- Connects a robot hand to the robot's wrist. Datum: the face on the robot, and its centre.
- Robot: six M5 screws on a 55 mm circle at −10, 30, 70, 170, 210 and 250 degrees. A 12 mm plug comes through the middle.
- Hand: a round neck of 50.9 mm, whose end, a ring with a 35.6 mm bore, stands at 11.5 mm.
- In the neck's end: M2.5 threads on a 46 mm circle at −84, −52, 96 and 128 degrees, and 3 mm dowel holes at 20.5 mm radius, 22 and 202 degrees.
- Round the neck: six M2.5 threads at 15.4 mm height, every 60 degrees from −74.5.
- Covers begin at 23.5 mm height; diameter 75 mm at most.
- Load: 353 N pull with 12 N m of bending.
- 150 a year; often mounted and removed.

Bending must not open the joint with the neck, so the neck is clamped end-on. It drops into a 51 mm recess and bears on a ring seat. Four M2.5 screws from the robot's side, at 1 kN each, keep that seat shut up to about 30 N m, against the 12 asked. Their heads lie in counterbores 4.5 mm deep, clear of the robot.

Two 3 mm dowels, pressed in here, set the angle and take twist. The six radial screws go in last.

The body is turned from 6061, 68 mm across and 19 mm high, which leaves 4.5 mm below the covers. The M5 threads are 7 mm deep. Their drilled holes end about 2 mm below the neck's seat, where the two overlap.

A 21 mm bore leaves 4.5 mm all round the plug. The rim also has six shallow pockets and six beds for inlays. The face is left bare, so repeated mounting will mark it.

CAD program (CadQuery, mm):

```python
"""Flange."""

import math
import cadquery as cq

DOWEL_PRESS = 0.01
LEAD_IN = 0.3
PITCH = {1.6: 0.35, 2: 0.4, 2.5: 0.45, 3: 0.5, 4: 0.7, 5: 0.8}
CLEARANCE = {1.6: 1.8, 2: 2.3, 2.5: 2.8, 3: 3.4}
SUNK_HEAD = {2: 4.5, 2.5: 5.6, 3: 6.7}  # ISO 10642
FLANGE_D, FLANGE_HEIGHT, FLANGE_BORE, FLANGE_CHAMFER = 68, 19, 21, 1
BORE_RING, BORE_LAND = (3.4, 0.5, 0.2), (26, 0.3)  # the line in the bore: its height, width and depth; the sunk land round it: diameter and depth
SPIGOT_Z = 11.5
FLANGE_FLOOR = 7.5
MOUNT_CIRCLE, MOUNT_ANGLES, MOUNT_THREAD, MOUNT_DEPTH, MOUNT_MOUTH = 55, (-10, 30, 70, 170, 210, 250), 5, 7, 6
WRIST_SCREWS, WRIST_CIRCLE, WRIST_SCREW, WRIST_HEAD = (-84, -52, 96, 128), 46, 2.5, (4.8, 4.5)  # the last: the counterbore
WRIST_DOWELS = (22, 202)
WRIST_DOWEL_R = 20.5
WRIST_DOWEL = 3
FACE_HOLES = ((17, 5, 4, 5), (17, 185, 4, 5), (17, -25, 2.5, 4), (14.5, -138, 2.5, 4))  # radius, angle, diameter, depth
RIM_COUNT, POCKET_ANGLE, INLAY_ANGLE, RIM_SCREW_ANGLE, RIM_SCREW_Z, RIM_SCREW = 6, -30, -57.5, -74.5, 15.4, 2.5
POCKET, POCKET_CORNER, POCKET_DEPTH, POCKET_SLOPE, POCKET_Z = (8, 10.8), 1.7, 3, 1.2, 10
POCKET_R = 0.85  # the pockets' corners are round
INLAY_SPAN, INLAY_Z, INLAY, INLAY_RUN_OUT = 19, 2.5, 0.8, 1.7
NECK_D = 51
NECK_BORE = 35.6


def turned(outline):
    """Revolves corners (r, z) about the z axis."""
    return cq.Workplane("XZ").polyline(outline).close().revolve(360, (0, 0), (0, 1))


def bore(at, d, depth, mouth=0.0, point=False):
    """A hole from each point of a workplane, with a countersink of diameter mouth and, if it is blind, the drill's point."""
    top = [(0, -0.01), (mouth / 2 + 0.01, -0.01), (d / 2, (mouth - d) / 2)] if mouth else [(0, 0), (d / 2, 0)]
    tool = turned([*top, (d / 2, depth), (0, depth + point * 0.18 * d)]).val()
    return at.eachpoint(lambda loc: tool.moved(loc), True)


def core_size(thread):
    return round(thread - PITCH[thread], 2)


def drill_depth(thread, depth):
    return depth + 2 * PITCH[thread]


def polar(radius, angle):
    return (radius * math.cos(math.radians(angle)), radius * math.sin(math.radians(angle)))


def on_face(radius, angles):
    return cq.Workplane("XY").pushPoints([polar(radius, angle) for angle in angles])


def cut_round_rim(body, tool, first):
    for k in range(RIM_COUNT):
        body = body.cut(tool.rotate((0, 0, 0), (0, 0, 1), first + k * 360 / RIM_COUNT))
    return body


def pocket_outline(x, grow=0.0):
    (width, height), c, r = POCKET, POCKET_CORNER, POCKET_R
    u, v = width / 2 - r, height / 2 - r
    corners = [(u, c - v), (u, v - c), (u - c, v), (c - u, v), (-u, v - c), (-u, c - v), (c - u, -v), (u - c, -v)]
    return cq.Workplane("YZ", origin=(x, 0, POCKET_Z)).polyline(corners).close().offset2D(r + grow, "arc")


def inlay_bed():
    """What the cutter sweeps along the rim."""
    mid, half = FLANGE_D / 2 - INLAY + INLAY_RUN_OUT, INLAY_SPAN / 2
    inner, outer = mid - INLAY_RUN_OUT, mid + INLAY_RUN_OUT
    return (
        cq.Workplane("XY", origin=(0, 0, INLAY_Z))
        .moveTo(*polar(inner, -half))
        .threePointArc(polar(inner, 0), polar(inner, half))
        .tangentArcPoint(polar(outer, half), relative=False)
        .threePointArc(polar(outer, 0), polar(outer, -half))
        .tangentArcPoint(polar(inner, -half), relative=False)
        .close()
        .extrude(FLANGE_HEIGHT - INLAY_Z)
    )


r, c = FLANGE_D / 2, FLANGE_CHAMFER
flange = turned([
    (FLANGE_BORE / 2, c), (FLANGE_BORE / 2 + c, 0), (r - c, 0), (r, c), (r, FLANGE_HEIGHT - LEAD_IN), (r - LEAD_IN, FLANGE_HEIGHT), (NECK_D / 2 + 0.5, FLANGE_HEIGHT),
    (NECK_D / 2, FLANGE_HEIGHT - 0.5), (NECK_D / 2, SPIGOT_Z), (NECK_BORE / 2, SPIGOT_Z), (NECK_BORE / 2, FLANGE_FLOOR), (FLANGE_BORE / 2, FLANGE_FLOOR),
])
flange = flange.cut(cq.Workplane("XY").circle(BORE_LAND[0] / 2).extrude(BORE_LAND[1]))
flange = flange.cut(cq.Workplane("XY", origin=(0, 0, BORE_RING[0])).circle(FLANGE_BORE / 2 + BORE_RING[2]).extrude(BORE_RING[1]))

mounts = on_face(MOUNT_CIRCLE / 2, MOUNT_ANGLES)
flange = flange.cut(bore(mounts, MOUNT_THREAD, MOUNT_DEPTH, MOUNT_MOUTH))
flange = flange.cut(bore(mounts, core_size(MOUNT_THREAD), drill_depth(MOUNT_THREAD, MOUNT_DEPTH), point=True))

wrist_screws = on_face(WRIST_CIRCLE / 2, WRIST_SCREWS)
flange = flange.cut(bore(wrist_screws, *WRIST_HEAD))
flange = flange.cut(bore(wrist_screws, CLEARANCE[WRIST_SCREW], SPIGOT_Z))
flange = flange.cut(bore(on_face(WRIST_DOWEL_R, WRIST_DOWELS), WRIST_DOWEL - DOWEL_PRESS, SPIGOT_Z, WRIST_DOWEL + LEAD_IN))

for radius, angle, d, depth in FACE_HOLES:
    flange = flange.cut(bore(on_face(radius, [angle]), d, depth))

pocket = pocket_outline(r).extrude(-POCKET_DEPTH)
slope = cq.Workplane(obj=cq.Solid.makeLoft([pocket_outline(r - POCKET_SLOPE).val(), pocket_outline(r, POCKET_SLOPE).val()], True))
flange = cut_round_rim(flange, pocket, POCKET_ANGLE)
flange = cut_round_rim(flange, slope, POCKET_ANGLE)

flange = cut_round_rim(flange, inlay_bed(), INLAY_ANGLE)

rim_screw = bore(cq.Workplane("ZY", origin=(r, 0, RIM_SCREW_Z)), CLEARANCE[RIM_SCREW], r - NECK_D / 2 + 1, SUNK_HEAD[RIM_SCREW] + 0.2)
flange = cut_round_rim(flange, rim_screw, RIM_SCREW_ANGLE)

result = flange
```
